- Sits in a dishwasher's rinse-water heater and keeps incoming cold water from mixing with the hot water above.
- The heater is a level cylinder, 156 mm inside and 400 mm long. Hot water leaves through its top.
- Datum: the cylinder's axis, at the inner face of the inlet end.
- Cold water enters along the axis direction, 10 mm below the axis, through a 9 mm bore at 15 L/min.
- A temperature probe, 6 mm thick, enters the same end 35 mm to one side and 30 mm above the axis, and reaches 58 mm in.
- The heating element comes from the other end and stops 32 mm short of the datum.
- Air must be able to leave while filling.
- 85 °C, scale; 1,500 a year.

The inlet jet arrives at 250 cm³/s / 63.6 mm² = 3.9 m/s and would stir the whole heater. A flat plate across the cylinder stops it and leaves its main way on at the bottom.

The plate is a 155.8 mm disc cut straight at its lower edge, 25 mm above the cylinder's floor. That opening is about 1,990 mm², so the water passes at 0.13 m/s and spreads along the floor under the hot water.

The top is cut straight too, 2 mm below the cylinder's roof. Without that slit, air would stay trapped between plate and inlet end.

An 8 mm hole lets the 6 mm probe through to the stored water. Laser-cut 2 mm stainless 304 is enough, as the pressure is nearly equal on both faces. It also welds to the cylinder, and the 0.1 mm gap round the edge lets it slide in.

The part in OpenSCAD (millimetres):

```openscad
/* Baffle. Breaks the inlet's jet and lays the cold water along the booster's floor, where it lifts the hot water to the outlets.

The origin is on the cylinder's axis, 20 mm in from the inlet end's inner face; y points up and z toward that end. */

$fn = 96;

FRAME = 2;
BOOSTER_D = 160;
BOOSTER_PORTS = [[0, -10], [35, 30], [-35, 30]];
BAFFLE_GAP = 25;
BAFFLE_VENT = 2;

r = BOOSTER_D / 2 - FRAME - 0.1;

module band() {
    translate([0, (BAFFLE_GAP - BAFFLE_VENT) / 2])
        square([BOOSTER_D, 2 * r - BAFFLE_GAP - BAFFLE_VENT], center = true);
}

module baffle() {
    linear_extrude(FRAME)
        difference() {
            intersection() {
                circle(r, $fn = 360);
                band();
            }
            translate(BOOSTER_PORTS[1])
                circle(d = 8); // the probe reaches through
        }
}

baffle();
```
